What's wanted is the inner segment of a prosthetic thumb, between its root on the palm and its tip. The root's axis is the datum. The root is a tongue 11 mm wide and 12 deep, standing on a flat face 4.6 mm below the axis. On each side of the tongue that face is hollowed to a radius of 6.15 mm about the axis, so that a fork's corner can swing past. The segment swings 75 degrees on a 4 mm pin, 22 mm long over all, clamped between 10 mm friction washers 0.5 mm thick. The pin's head is 8 mm across and 1 mm high; it presses through two disc springs and a shim, 8 mm across and 1.2 mm high together, and the pin screws into an M4 nut 7 mm across flats and 2 mm thick.

The tip's joint lies 49.5 mm up and 2.9 mm along the root's axis, toward the pin's head, and is turned 85 degrees about the thumb's length, so that the tip closes toward the fingers. The tip is a fork with an 8 mm slot, whose washer faces are 7 mm apart; it turns 70 degrees. A knock of 30 N, 26.5 mm beyond that joint, bends the root sideways with 2.3 N m. The hand works in soil and water. One is needed per hand, 50 a year.

The two joints are almost square to each other and slightly out of line, which suits printing far better than machining or a two-part mould. The segment is nylon powder, printed on its back, with both pivot holes reamed.

The root end is a fork 22.6 mm wide. Round the 11 mm tongue its slot is 13 mm, with bosses that reach the washers, and the cheeks are 4.8 mm thick at their ends. Pockets for the pin's head and springs and for its nut leave 2.8 mm round the pin. There the sideways knock presses with 2.3 N m / 14.8 mm = 155 N, or 14 MPa on 4 × 2.8 mm, and the nylon bears some 45 MPa. The slot is closed over at the back, which ties the cheeks together and keeps soil out on that side.

The fork's end stands on the root's flat face when the thumb is out. A second face, sloped at 75 degrees, meets the same flat when it has swung across, so the piece needs no separate stops. The corner between the two faces lies 5.8 mm from the axis and clears the root's hollow by 0.35 mm.

The body narrows to 16.6 mm and shifts 2.9 mm sideways to meet the tip's joint. There it ends in a neck 13.8 × 14.4 mm and a 7.5 mm tongue, turned 85 degrees, with a washer seat in each flank.

CAD program (CadQuery, mm):

```python
"""Thumb base."""

import math
import cadquery as cq

NUT_FLATS = 7
SPAN = 16
THUMB_SPAN = 22
CHEEK, JOINT_GAP = 4.6, 4  # the fork's end lies CHEEK behind its pivot
TONGUE_WIDE, TONGUE_BACK, STOP, TONGUE_EDGE_R = 7.5, 7, 4.5, 0.8
SLOT_WIDE, ARCH_R = 8, 2.3  # the tongue's shoulder has the slot's own arch, so the stop bears across its whole width
HUB_R, HUB_GAP, HUB_WIDE = 6, 0.3, 6
PIVOT_BORE = 4.1
PIN_HEAD_HIGH = 1
BRAKE_D = 10
BRAKE_THICK = 0.5
BRAKE_ROOM = 0.25
CUP_D = 8
CUP_FITTED = 0.45
SHIM_THICK = 0.3
STACK, STACK_ROOM, NUT_ROOM = SHIM_THICK + 2 * CUP_FITTED + PIN_HEAD_HIGH, 0.3, 0.2
CATCH_R = 10.5  # of a finger's locking tooth, which the thumb lacks: its radius
THUMB_ROLL = 40
THUMB_TWIST = 85
THUMB_LINK = 49.5
THUMB_BASE_RANGE = 75
THUMB_EDGE_R = 5
THUMB_CRANK = 2.9
THUMB_HUB_WIDE = 11
THUMB_BASE_ROWS = [(-CHEEK, 22.6, 16.6, -0.3, 0), (17, 19.6, 17, 0, 1.8), (THUMB_LINK - 11.8, 16.6, 16, 0, THUMB_CRANK)]  # z, width, depth, y, x
THUMB_NECK = (13.8, 14.4)
THUMB_ROOF = [(-12, -7.5), (-0.8, 0), (12, -7.5)]


def polar(radius, angle):
    return radius * math.cos(math.radians(angle)), radius * math.sin(math.radians(angle))


def bar(rows, edge_r):
    """A segment's skin through rows of z, width, depth, y and x."""
    sections = [
        cq.Sketch().rect(width, depth).vertices().fillet(edge_r).moved(cq.Location((x, y, z)))
        for z, width, depth, y, x in rows
    ]
    return cq.Workplane("XY").placeSketch(*sections).loft()


def tongue(root):
    """The link that stands in a fork, with a seat for a friction washer in each flank. Its shoulder and its flank meet the fork's roof at the two ends of the travel."""
    seat = BRAKE_D / 2 + BRAKE_ROOM
    link = (
        cq.Workplane("YZ")
        .moveTo(-HUB_R, -root)
        .lineTo(-HUB_R, 0)
        .threePointArc((0, HUB_R), (HUB_R, 0))
        .lineTo(HUB_R, -root)
        .close()
        .extrude(TONGUE_WIDE / 2, both=True)
        .edges("|Z")
        .edges("<Y")
        .fillet(TONGUE_EDGE_R)
    )
    shoulder = (
        cq.Workplane("XZ", origin=(0, 0, STOP - root))
        .rect(SLOT_WIDE, 2 * root)
        .extrude(TONGUE_BACK)
        .edges("|Y")
        .fillet(ARCH_R)
        .intersect(cq.Workplane("XY").box(TONGUE_WIDE, 4 * TONGUE_BACK, 2 * root))
    )
    seats = (
        cq.Workplane("YZ", origin=(HUB_WIDE / 2, 0, 0))
        .circle(seat)
        .extrude(1)
        .union(
            cq.Workplane("YZ", origin=(HUB_WIDE / 2, 0, 0))
            .rect(2 * seat, CATCH_R, centered=(True, False))
            .extrude(1)
        )
        .mirror("YZ", union=True)
    )
    bore = cq.Workplane("YZ").circle(PIVOT_BORE / 2).extrude(TONGUE_WIDE, both=True)
    return link.union(shoulder).cut(seats).cut(bore)


def fork(span, hub):
    """What a fork leaves out: the hooded slot round the hub, less a boss for each friction washer;
    the pin's bore; a pocket for its head and springs, and one for its nut."""
    floor = span / 2 - STACK
    half = (hub + SLOT_WIDE - HUB_WIDE) / 2
    slot = (
        cq.Workplane("YZ")
        .circle(HUB_R + HUB_GAP)
        .extrude(half, both=True)
        .union(
            cq.Workplane("YZ", origin=(0, 0, -SPAN))
            .rect(2 * (HUB_R + HUB_GAP), SPAN, centered=(True, False))
            .extrude(half, both=True)
        )
        .union(
            cq.Workplane("YZ", origin=(0, 0, HUB_R - 24))
            .rect(SPAN, 24, centered=False)
            .extrude(half, both=True)
        )
    )
    bosses = (
        cq.Workplane("YZ", origin=(hub / 2 + BRAKE_THICK, 0, 0))
        .circle(BRAKE_D / 2)
        .extrude(1)
        .mirror("YZ", union=True)
    )
    bore = cq.Workplane("YZ").circle(PIVOT_BORE / 2).extrude(floor, both=True)
    head = (
        cq.Workplane("YZ", origin=(floor, 0, 0))
        .circle((CUP_D + STACK_ROOM) / 2)
        .extrude(2 * STACK)
        .union(
            cq.Workplane("YZ", origin=(floor, 0, -SPAN))
            .rect(CUP_D + STACK_ROOM, SPAN, centered=(True, False))
            .extrude(2 * STACK)
        )
    )
    nut = (
        cq.Workplane("YZ", origin=(-floor, 0, 0))
        .polygon(6, (NUT_FLATS + NUT_ROOM) / math.cos(math.radians(30)))
        .extrude(-2 * STACK)
    )
    return slot.cut(bosses).union(bore).union(head).union(nut)


# toward the back of the hand
THUMB_FACE = cq.Plane(
    origin=(THUMB_CRANK, 0, 0),
    xDir=(*polar(1, -THUMB_ROLL), 0),
    normal=(*polar(1, -90 - THUMB_ROLL), 0),
)

top, neck_top = THUMB_BASE_ROWS[-1][0], THUMB_LINK - CHEEK - JOINT_GAP
skin, room, link = bar(THUMB_BASE_ROWS, THUMB_EDGE_R), fork(THUMB_SPAN, THUMB_HUB_WIDE), tongue(CHEEK + JOINT_GAP + 3)
heel = cq.Vector(CHEEK * math.tan(math.radians(THUMB_BASE_RANGE / 2)), -CHEEK)
slope = cq.Vector(*polar(1, THUMB_BASE_RANGE))

roof = [(x, top + z - 0.3) for x, z in THUMB_ROOF]
above_roof = (
    cq.Workplane(THUMB_FACE)
    .polyline([*roof, (roof[-1][0], THUMB_LINK), (roof[0][0], THUMB_LINK)])
    .close()
    .extrude(SPAN, both=True)
)
neck = (
    cq.Workplane("XY", origin=(THUMB_CRANK, 0, neck_top))
    .transformed(rotate=(0, 0, THUMB_TWIST))
    .rect(*THUMB_NECK)
    .extrude(-top / 2)
    .edges("|Z")
    .fillet(THUMB_EDGE_R - 1)
)
# The fork's end stands on the root's flat face, and this slope meets it at the other end of the travel
below_slope = (
    cq.Workplane("YZ")
    .polyline([heel - slope, heel - slope + cq.Vector(SPAN, 0), heel + slope * SPAN])
    .close()
    .extrude(SPAN, both=True)
)

result = (
    skin.cut(above_roof)
    .union(neck)
    .cut(below_slope)
    .cut(room)
    .union(link.rotate((0, 0, 0), (0, 0, 1), THUMB_TWIST).translate((THUMB_CRANK, 0, THUMB_LINK)))
)
```
